The last piece of a welding robot's arm offers the standard tool face, ISO 9409-1-50-4-M6, and houses a Ø62 circuit board with its plugs and spare leads. Measured from the tool face, the arm's Ø78 end collar has its rim at 33 mm and, inside a Ø70 bore, its floor at 35 mm, with four M4 threads on Ø53 and a Ø3 dowel at radius 33; the board and its plugs reach 13.4 mm down from that floor, and a 2.8 mm light ring with eight tongues, 5.4 mm wide, sits under the collar's rim and takes light from the board's edge. Two push buttons and a socket, all M12 × 1, must be reachable from the side, and the face carries 5 kg and 29 N m from a pull on the torch.

A cup turned from 6061 gives the tool face, the board's room and the fit to the collar on one axis.

The room is Ø65 and 22 mm deep, so below the board and its plugs there is space for spare turns of the leads. A Ø69.96 spigot enters the collar and seats on its floor, metal on metal, while the light ring bears no load in its 3 mm gap. Eight windows 6 mm wide let its tongues in.

The floor is 13 mm thick: M6 threads 9 mm deep end blind, so no dirt reaches the board through them. It also has the Ø31.5 recess, the Ø63 boss and the Ø6 pin hole of the standard. Four long M4 screws pass through, with their heads sunk below the face. Seats round them take sleeves that keep the leads off the threads. The 6.5 mm side wall has three flat seats with M12 threads, and a slot takes the dowel.

The part in build123d (millimetres):

```python
"""Tool flange. The tool face lies at z = -47 and looks toward -z; the brief's heights count from it toward +z."""

import math
from types import SimpleNamespace
from build123d import *

FLANGE_OFFSET = 100
PLAY = 0.04
LEAD = 0.5
SLIP = 0.1
PRESS = 0.02
PITCH = {2: 0.4, 2.5: 0.45, 3: 0.5, 4: 0.7, 5: 0.8, 6: 1, 8: 1.25}
CLEARANCE = {2: 2.4, 2.5: 2.9, 3: 3.4, 4: 4.5, 5: 5.5, 6: 6.6, 8: 9}
RUN_OUT = 2  # pitches of drilled hole under a blind thread
SMALL = SimpleNamespace(  # sizes of the arm's last joint, of which this part needs only port_z
    name="Small", d=80, rim=96, port_z=53, port_x=49, blend=7,
    cap_h=4, cap_d=62, cap_circle=70, cap_m=2.5,
    room=73, port_wall=10, port_hole=28, web=5, boss=7,
    m=3, count=8, thread=7, out_circle=44, fix_circle=64, gear_screw=16,
    link_circle=64, link_screw=10,
    hold_m=2, hold_screw=10, gear_dowel=16,
    pilot=34, flange_d=70, flange_t=3, hub=16, hub_l=9, seal_w=3, nose_seal=(14, 20, 3),
    tube=11, tube_bore=8, tube_bearing=(10, 15, 4), tube_bearing_name="6700",
    size=14, gear_d=70, spline_d=50, spline_top=10, cup=35, rollers=50, race=54, race_top=23, brim_top=25.5,
    mount_top=29.5, barrel=57.5, barrel_top=51, nose=32, plate_top=56.5,
    stator=48, rotor=29, stack_z=32.5, stack=12, rotor_hub=12, coil=3.5, coil_gap=1.5,
    bearing=(17, 26, 5), bearing_name="6803", inner_ring=19.9, front_z=19, rear_z=48.5, shaft_seal=(17, 28, 4),
    shaft_bore=12, shaft_end=16, flats=14.5, rotor_seat=19.5, collar=22, puller_circle=20,
    brake_d=46, brake_h=12, brake_circle=40, brake_screw=16, brake_seat=0, plate_circle=53, plate_screw=10,
    motor_ring=32, out_ring=25, tracks=(14.4, 11.2), pillar=24, pillar_af=4, board_d=62,
    inlet_place=(25.8, 12), inlet_poles=7,
    riser=33, plug_r=25.5, inner_plug_r=(9.5, 11), wire=1.2, supply_plug="XH", supply_poles=6, motor_plug="XH", pin_hole=1)
END_D, COLLAR_H, LIGHT_H, BUTTON_Z, BUTTON_M, BUTTON_SEAT = 78, 14, 3, -26, 12, 37
BUTTON_ANGLES, TOOL_SOCKET_ANGLE = (247.5, 337.5), 67.5
FLANGE_Z = SMALL.port_z - FLANGE_OFFSET
ISO_BOSS, ISO_BOSS_H, ISO_CIRCLE, ISO_RECESS, ISO_RECESS_H, ISO_PIN = 63, 3, 50, 31.5, 6, 6  # ISO 9409-1-50-4-M6
COLLAR_FLOOR, END_PILOT, END_ROOM, END_FLOOR, END_CIRCLE, END_SEAT, END_ANGLE = -12, 70, 65, -34, 53, -40.5, 22.5
WINDOW = 6
LAMPS = 8
END_DOWEL, END_DOWEL_R, END_DOWEL_ANGLE, END_SLOT = 3, 33, 157.5, 4
SLEEVE_D = 6
SLEEVE_SEAT = 4
ON_FLOOR = (Align.CENTER, Align.CENTER, Align.MIN)
HANGING = (Align.CENTER, Align.CENTER, Align.MAX)


def around(r, angle, z=0):
    return (r * math.cos(math.radians(angle)), r * math.sin(math.radians(angle)), z)


def circle_of(diameter, count, start=0, z=0):
    return [around(diameter / 2, start + 360 * k / count, z) for k in range(count)]


def half_section(*corners):
    """Corners (diameter, z) or (diameter, z, chamfer) of a turned shape, as a sketch to revolve about Z."""
    plain, points = [Vector(c[0] / 2, c[1]) for c in corners], []
    for k, (corner, here) in enumerate(zip(corners, plain)):
        beside = (plain[k - 1], plain[(k + 1) % len(plain)])
        points += [here + (p - here).normalized() * corner[2] for p in beside] if len(corner) > 2 else [here]
    with BuildSketch(Plane.XZ) as section:
        with BuildLine():
            Polyline(*points, close=True)
        make_face()
    return section.sketch


def disc(plane, diameter):
    with BuildSketch(plane) as round_face:
        Circle(diameter / 2)
    return round_face.sketch


def level(z):
    return Plane.XY.offset(z)


def underside(z):
    return Plane((0, 0, z), (1, 0, 0), (0, 0, -1))


def radial(r, angle, z):
    return Plane(around(r, angle, z), (0, 0, 1), around(1, angle))


def holes(face, points, d, depth, kind="drill"):
    """A set of like holes that start on a face: drilled, reamed, flat-bottomed, tapped blind or tapped through."""
    return SimpleNamespace(at=[face.from_local_coords(p) for p in points], up=face.z_dir, d=d, depth=depth, kind=kind)


def cut_holes(sets):
    steps = [(h, h.d, h.depth) for h in sets] + [(h, h.d - PITCH[h.d], h.depth + RUN_OUT * PITCH[h.d]) for h in sets if h.kind == "tap"]
    add([Solid.make_cylinder(d / 2, depth, Plane(p, z_dir=-h.up)) for h, d, depth in steps for p in h.at], mode=Mode.SUBTRACT)


def tool_flange_holes():
    face, screws = underside(FLANGE_Z), circle_of(END_CIRCLE, 4, -END_ANGLE)
    return [holes(face, circle_of(ISO_CIRCLE, 4, 45), 6, 9, "tap"), holes(face, [(ISO_CIRCLE / 2, 0)], ISO_PIN, 7, "ream"),
            holes(face, screws, CLEARANCE[4], END_FLOOR - FLANGE_Z), holes(face, screws, 7.6, END_SEAT - FLANGE_Z, "flat"),
            holes(level(END_FLOOR), circle_of(END_CIRCLE, 4, END_ANGLE), SLEEVE_D + SLIP, SLEEVE_SEAT, "flat")]


light, step = -COLLAR_H - LIGHT_H, FLANGE_Z + ISO_BOSS_H
with BuildPart() as flange:
    revolve(half_section((0, END_FLOOR), (END_ROOM, END_FLOOR), (END_ROOM, COLLAR_FLOOR), (END_PILOT - PLAY, COLLAR_FLOOR, LEAD), (END_PILOT - PLAY, light),
                         (END_D, light), (END_D, step, 1), (ISO_BOSS, step), (ISO_BOSS, FLANGE_Z, LEAD), (ISO_RECESS, FLANGE_Z, LEAD),
                         (ISO_RECESS, FLANGE_Z + ISO_RECESS_H), (0, FLANGE_Z + ISO_RECESS_H)), Axis.Z)
    with Locations((0, 0, light)), PolarLocations(END_PILOT / 2 - 1, LAMPS):
        Box(WINDOW, WINDOW, COLLAR_H, align=ON_FLOOR, mode=Mode.SUBTRACT)  # for the light ring's tongues
    with Locations((0, 0, COLLAR_FLOOR)), PolarLocations(END_DOWEL_R, 1, END_DOWEL_ANGLE):
        Box(WINDOW, END_DOWEL + PRESS, END_SLOT, align=HANGING, mode=Mode.SUBTRACT)  # takes the collar's dowel
    for angle in (*BUTTON_ANGLES, TOOL_SOCKET_ANGLE):
        seat = radial(BUTTON_SEAT, angle, BUTTON_Z)
        extrude(disc(seat, BUTTON_M + 2.5), 3, mode=Mode.SUBTRACT)
        extrude(disc(seat, BUTTON_M), -6, mode=Mode.SUBTRACT)  # M12 x 1
    cut_holes(tool_flange_holes())

result = flange.part
```
